- What it does: the fixed thumb of a toy hand, against which the index finger pinches.
- Datum: the middle of its seat on the palm. Height runs away from the palm, y toward the fingers.
- Seat: an oval recess for a foot 42 long in y and 24 wide, with 0.15 clearance all round and a rim 1.1 high.
- Fixing point: one thread-forming screw, 2.6 diameter, comes through the palm at y = -4 and stands 5.8 above the seat. Nothing may show outside.
- Index finger: its flat pad lands about 33 above the seat, near y = 10 and 3 to one side, pressing toward the palm with about 2 N.
- Worst load: 10 N sideways at the tip.
- Handled by children of five and up, indoors. It must look like a thumb.
- Quantity: 200,000 a year.

The finger's landing point sets the height, so the thumb rises 33.5 mm to a rounded end. From the 42 x 24 mm foot every section gets smaller upward. A single core can therefore hollow it along its own axis and leave a 1.2 mm wall, with no parting line up the visible sides. I mould it in PP.

The lower side slopes in toward the tip, which gives the thumb its shape and keeps a broad foot. The oval foot also stops it turning on its single screw.

A 10 N push at the tip makes 335 N mm. Over the 12 mm from the screw to the foot's edge that is 28 N of pull, which 5.8 mm of thread in PP can carry.

The screw boss is 5.5 mm across at its mouth, with a 2.1 mm pilot. The pilot runs 17 mm deep, so most of the boss isn't a solid lump that would sink the surface.

The model, in CadQuery:

```python
"""Thumb."""

import math
import cadquery as cq

DRAFT = 1
LEAD = 0.3  # lead-in chamfers
BEYOND = 25  # height of the screw boss, enough to run it into the sloping lower side
SCREW_D = 2.6
PILOT_D = 2.1
BOSS_D = 5.5
THUMB_ROWS = [(0, -21, 21, 12), (4, -20.2, 20.9, 11.8), (8, -17.8, 20.7, 11.5), (12, -13.9, 20.5, 11.1), (16, -9.2, 20.3, 10.6), (20, -4.5, 20.1, 10), (24, -0.6, 19.8, 9.3)]  # height, lower and upper edge, half width
THUMB_WALL, THUMB_TIP, THUMB_SCREW_AT, THUMB_PILOT = 1.2, 9.5, -4, 17
THUMB_FULL = 0.7  # how much squarer than an ellipse a long section is


def tan(degrees):
    return math.tan(math.radians(degrees))


def oval(high, low, top, half):
    """A section of the thumb: round at the tip."""
    long = (top - low) / 2
    power = 2 + THUMB_FULL * (long / half - 1)
    turns = [math.radians(angle) for angle in range(0, 360, 15)]
    radii = [(abs(math.cos(t)) ** power + abs(math.sin(t)) ** power) ** (-1 / power) for t in turns]
    points = [(half * r * math.sin(t), low + long - long * r * math.cos(t)) for t, r in zip(turns, radii)]
    return (
        cq.Workplane("XY", origin=(0, 0, high))
        .spline(points, periodic=True, parameters=list(range(len(turns) + 1)), makeWire=True)
        .val()
    )


def thumb_body(inset=0):
    """The thumb as a solid along its own z, inset from its outer face."""
    rows = []
    for before, (high, low, top, half), after in zip([THUMB_ROWS[0], *THUMB_ROWS], THUMB_ROWS, [*THUMB_ROWS[1:], THUMB_ROWS[-1]]):
        slant = math.hypot(1, (after[1] - before[1]) / (after[0] - before[0]))
        rows.append((high, low + inset * slant, top - inset, half - inset))
    high, low, top, half = rows[-1]
    for angle in (25, 45, 62, 75, 85):
        share, middle = math.cos(math.radians(angle)), (low + top) / 2 + (top - low) / 20 * angle / 90
        rows.append((high + (THUMB_TIP - inset) * math.sin(math.radians(angle)), middle - (top - low) / 2 * share, middle + (top - low) / 2 * share, half * share))
    return cq.Workplane(obj=cq.Solid.makeLoft([oval(*row) for row in rows]))


screw_at = cq.Vector(0, THUMB_SCREW_AT, 0)
boss = cq.Solid.makeCone(BOSS_D / 2, BOSS_D / 2 + BEYOND * tan(DRAFT), BEYOND, pnt=screw_at)  # screw boss
pilot = cq.Solid.makeCone(PILOT_D / 2, PILOT_D / 2 - THUMB_PILOT * tan(DRAFT / 2), THUMB_PILOT, pnt=screw_at)
lead_in = cq.Solid.makeCone(SCREW_D / 2, PILOT_D / 2 - 0.1, 2 * LEAD, pnt=screw_at)

room = thumb_body(THUMB_WALL).cut(cq.Workplane(obj=boss))
thumb = (
    thumb_body()
    .cut(room)
    .cut(cq.Workplane(obj=pilot))
    .cut(cq.Workplane(obj=lead_in))
)

result = thumb
```
